Two side frames of a sheet store are held apart at the top by one beam in front and one behind. A single part should serve both places. Measure x from its middle.

- End plates, 80 wide and 130 high, close it at x = ±1,110. Their M8 screws, with 13 mm heads, sit in rows 48 above and below the beam's middle.
- The front beam carries a 46 kg gearmotor on top at x = 0. The gearmotor twists it with up to 350 N m, shared by both ends.
- The gearmotor sits on a long shaft, so sag should stay under 1 mm.
- Three cables, 10, 6 and 4 mm thick, arrive behind the beam near its left end and need a protected way along it. Two go to motor sockets behind the beam at x = -270, the third to the right frame.
- 40 a year.

The beam has to resist bending and twist and also carry cables, so a closed tube does all three jobs. I saw it from 60 x 60 x 8 mm S235 tube, 2,220 mm long, and drill it.

The screw rows leave 83 mm between their heads. A 60 mm tube keeps 11.5 mm clear above and below for the weld and a key. With 450 N in the middle, 270 N of its own weight and the ends taken as hinged, it sags about 0.95 mm. Half the torque, 175 N m, gives only 4 MPa of shear.

Three 25 mm holes go through the rear wall only, where the cables arrive. The one at x = -960 takes all three cables and leaves room to bend them beside the frame. The one at -310 lies just past the motor's sockets, and the one at 960 serves the right frame. The rear beam has the same holes and leaves them unused, which saves a second part.

CAD program (FreeCAD, mm):

```python
"""Tie beam."""

import FreeCAD as App
import Part
from FreeCAD import Vector

POST = 80
POST_X = 1160
INNER_X = POST_X - POST / 2
BEAM = 60
BEAM_WALL = 8
BEAM_R = 10
FLANGE_T = 10
BEAM_L = 2 * (INNER_X - FLANGE_T)
CABLE_HOLE, BEAM_CABLE_X = 25, (-960, -310, 960)


def rounded_bar(length, wide, high, radius):
    bar = Part.makeBox(length, wide, high, Vector(-length / 2, -wide / 2, -high / 2))
    long_edges = [e for e in bar.Edges if e.BoundBox.XLength > length / 2]
    return bar.makeFillet(radius, long_edges)


def box_section(length, wide, high, wall, radius):
    outer = rounded_bar(length, wide, high, radius)
    inner = rounded_bar(length, wide - 2 * wall, high - 2 * wall, radius - wall)
    return outer.cut(inner)


beam = box_section(BEAM_L, BEAM, BEAM, BEAM_WALL, BEAM_R)
holes = [
    Part.makeCylinder(CABLE_HOLE / 2, BEAM, Vector(x, 0, 0), Vector(0, 1, 0))
    for x in BEAM_CABLE_X
]
beam = beam.cut(holes)

result = beam
Part.show(result)
```
